Design the rotor shaft of a 0.75 kW, 1,750 rpm motor with a brake and a hand drive at its rear; 150 a year. From the motor's mounting face, positive to the rear: a coupling hub of 15.875 mm bore sits at -52.3 to -33.3 mm with a 4.76 mm key, and 6204 bearings at 7 to 21 and 301 to 315 mm. The rotor core sits at 53 to 203 mm and the commutator at 238 to 270 mm, both bored 24.98 mm. A brake hub of 19 mm bore sits at 333 to 353 mm with a 6 mm key. A hand spindle with a 6.4 mm slot slides in until the slot's mouth is at 356 mm and its floor at 367 mm. It must be thrown off if the shaft is already turning when they meet, and out when the crank is let go; its spring pushes back with 38 N at full depth, against 15 N of friction. Torque is 4.1 N m running and 8 N m braking. The rotor weighs 9 kg and has a 0.75 mm air gap.

Torque hardly matters: 8 N m in the 15.9 mm coupling end is about 10 MPa. The bores of the bought parts set most diameters, and stiffness sets the middle. At 25 mm diameter, 9 kg between bearings 294 mm apart sags about 0.01 mm, little against the 0.75 mm gap.

The shaft is turned from 42CrMo4, with its seats ground. A 28 mm collar from 21 to 53 mm locates the front bearing on one side and the core on the other. The step from 25 to 20 mm at 301 mm is the rear bearing's shoulder.

Behind the brake the end is milled to a tongue 6 mm thick, from 355.5 to 367 mm, which fits the 6.4 mm slot. It is hardened because the slot's edges strike it. Chamfers of 1 mm on its tip throw the spindle off if the shaft is turning when they meet. Deeper in, the tongue's straight flanks give no push outward and the crank turns with the shaft; there the spring throws the spindle out, once the crank is let go, with 38 N against 15 N of friction. The two keyways are round-ended and 16 mm long.

The model, in CadQuery:

```python
"""Motor shaft."""

import math
import cadquery as cq

EDGE = 0.5  # lead-in on turned corners
TIGHT = 0.012  # interference of the bearing, coupling and brake seats: m5
SMALL_KEY, COUPLING_KEY = (6, 6, 16, 3.5), (4.76, 4.76, 16, 2.7)  # width, height, length, depth in shaft
COUPLING_BORE = 15.875
MOTOR_BEARING_S, BRAKE_BORE = (7, 301), 19
MOTOR_SHAFT = (-52.3, (COUPLING_BORE + TIGHT, -1), (20 + TIGHT, 21), (28, 53), (25, MOTOR_BEARING_S[1]), (20 + TIGHT, 318), (BRAKE_BORE + TIGHT, 367))
BRAKE_KEY_S, MOTOR_KEY_S = 343, -42.8
TONGUE_T = 6
TONGUE_S = 355.5
TONGUE_LEAD = 1


def contour(steps, edge=EDGE):
    """(radius, z) along steps = (start, (diameter, end), ...), with every proud corner chamfered; a low step is all chamfer."""
    points, start = [], steps[0]
    radii = [None, *(d / 2 for d, _ in steps[1:]), None]
    for k, (d, end) in enumerate(steps[1:], 1):
        rises = [edge if r is None else max(0, d / 2 - r) for r in (radii[k - 1], radii[k + 1])]
        first, last = (rise if rise < 1.9 * edge else edge for rise in rises)
        points += [(d / 2 - first, start), (d / 2, start + first), (d / 2, end - last), (d / 2 - last, end)]
        start = end
    return [p for k, p in enumerate(points) if not k or math.dist(p, points[k - 1]) > 1e-6]


def stepped(outside):
    """A solid turned piece about Z."""
    points = contour(outside)
    return (
        cq.Workplane("XZ")
        .polyline([*points, (0, points[-1][1]), (0, points[0][1])])
        .close()
        .revolve(360, (0, 0, 0), (0, 1, 0))
    )


def key_seat(key, d, middle):
    """A round-ended keyway in the +X side of a shaft."""
    width, height, length, in_shaft = key
    return (
        cq.Workplane("YZ", origin=(d / 2 - in_shaft, 0, middle))
        .slot2D(length, width, 90)
        .extrude(height)
    )


end = MOTOR_SHAFT[-1][1]
shaft = (
    stepped(MOTOR_SHAFT)
    .cut(key_seat(COUPLING_KEY, COUPLING_BORE, MOTOR_KEY_S))
    .cut(key_seat(SMALL_KEY, MOTOR_SHAFT[-1][0], BRAKE_KEY_S))
)
for side in (-1, 1):
    flank = [(TONGUE_T / 2, TONGUE_S), (TONGUE_T / 2, end - TONGUE_LEAD), (TONGUE_T / 2 - TONGUE_LEAD, end), (BRAKE_BORE, end), (BRAKE_BORE, TONGUE_S)]
    shaft = shaft.cut(
        cq.Workplane("XZ")
        .polyline([(side * x, z) for x, z in flank])
        .close()
        .extrude(BRAKE_BORE, both=True)
    )

result = shaft
```
